This is the lifting boom of a pneumatic sack manipulator, hinged at one end and carrying the gripper at the other. Positions are from the hinge's axis.

- Hinge: a bush carrier, 36 mm across and 43.2 mm long, between ears 50 mm apart.
- At 990 mm an air cylinder pushes from below, on two plates 8 mm thick and 25.4 mm apart.
- At 1820 mm a 16 mm cross pin holds the gripper's eye. Ball and spacers take up 33 mm of its length.
- The eye's 22 mm neck hangs plumb while the boom tilts from 40° down to 33° up.
- Gripper and sack weigh 706 N. The operator may pull sideways with 200 N.
- Hoses run along the top in four wire loops, with 4 mm legs 24 mm apart.
- 200 a year, indoors.

Bending is greatest where the cylinder pushes: 706 N × 0.83 m = 586 N m. A rectangular tube 50 mm high and 40 mm wide with 3 mm walls has about 6.6 cm³, so it sees 88 MPa, well within S355. The 200 N side pull makes 364 N m at the hinge, or about 60 MPa, which a flat bar or a channel would take badly.

The width also suits the neighbours. Inside there are 34 mm for the 33 mm of ball and spacers, and the two cylinder plates come under the side walls instead of the thin floor.

The tube is sawn to 1874 mm. A 36.2 mm hole through both sides takes the bush carrier. At the tip the floor has a slot 32 mm wide, open at the end, in which the gripper's neck swings as the boom tilts. The pin's holes are reamed in a jig.

The holes for the hose loops are in the top wall, at least 330 mm from the cylinder's plates, where the bending is greatest.

CAD program (build123d, mm):

```python
"""Boom tube."""

from build123d import *

WELD_GAP = 0.2  # round a part that is welded into a hole
BOOM_REACH, BOOM_W, BOOM_H, BOOM_TAIL, BOOM_NOSE = 1820, 40, 50, 26, 28
BOOM_WALL, BOOM_R = 3, 4.5
BOSS_D = 36
TIP_SLOT_W = 32
TIP_SLOT_BACK = 50
LOOP_WIRE = 4
LOOP_W = 24
LOOP_HOLE_D = LOOP_WIRE + WELD_GAP
BOOM_LOOPS = [300, 620, 1360, 1670]  # none near the rod lug, where the boom is bent most
ROD_END_M16 = (16, 21, 15, 38, 28.58, 64, 28, 22, 22, 8)
TIP_PIN_D = ROD_END_M16[0]


def box_section(w, h, wall, r):
    with BuildSketch() as section:
        RectangleRounded(w, h, r)
        RectangleRounded(w - 2 * wall, h - 2 * wall, r - wall, mode=Mode.SUBTRACT)
    return section.sketch


def box_tube(w, h, wall, r, start, end):
    """A length of rectangular tube along x."""
    with BuildPart() as tube:
        with BuildSketch(Plane.YZ.offset(start)):
            add(box_section(w, h, wall, r))
        extrude(amount=end - start)
    return tube.part


def loop_seats(stations):
    """Where the legs of the hose loops stand in a tube's top wall."""
    return [(x, k * LOOP_W / 2) for x in stations for k in (-1, 1)]


def loop_holes(stations):
    with BuildSketch() as holes:
        with Locations(*loop_seats(stations)):
            Circle(LOOP_HOLE_D / 2)
    return holes.sketch


with BuildPart() as boom:
    add(box_tube(BOOM_W, BOOM_H, BOOM_WALL, BOOM_R, -BOOM_TAIL, BOOM_REACH + BOOM_NOSE))
    with BuildSketch(Plane.XZ):
        Circle((BOSS_D + WELD_GAP) / 2)
        with Locations((BOOM_REACH, 0)):
            Circle(TIP_PIN_D / 2)
    extrude(amount=BOOM_W, both=True, mode=Mode.SUBTRACT)
    with BuildSketch():  # the hanger swings in this slot
        with Locations((BOOM_REACH, 0)):
            SlotCenterToCenter(2 * TIP_SLOT_BACK, TIP_SLOT_W)
    extrude(amount=-BOOM_H, mode=Mode.SUBTRACT)
    extrude(loop_holes(BOOM_LOOPS), amount=BOOM_H, mode=Mode.SUBTRACT)

result = boom.part
```
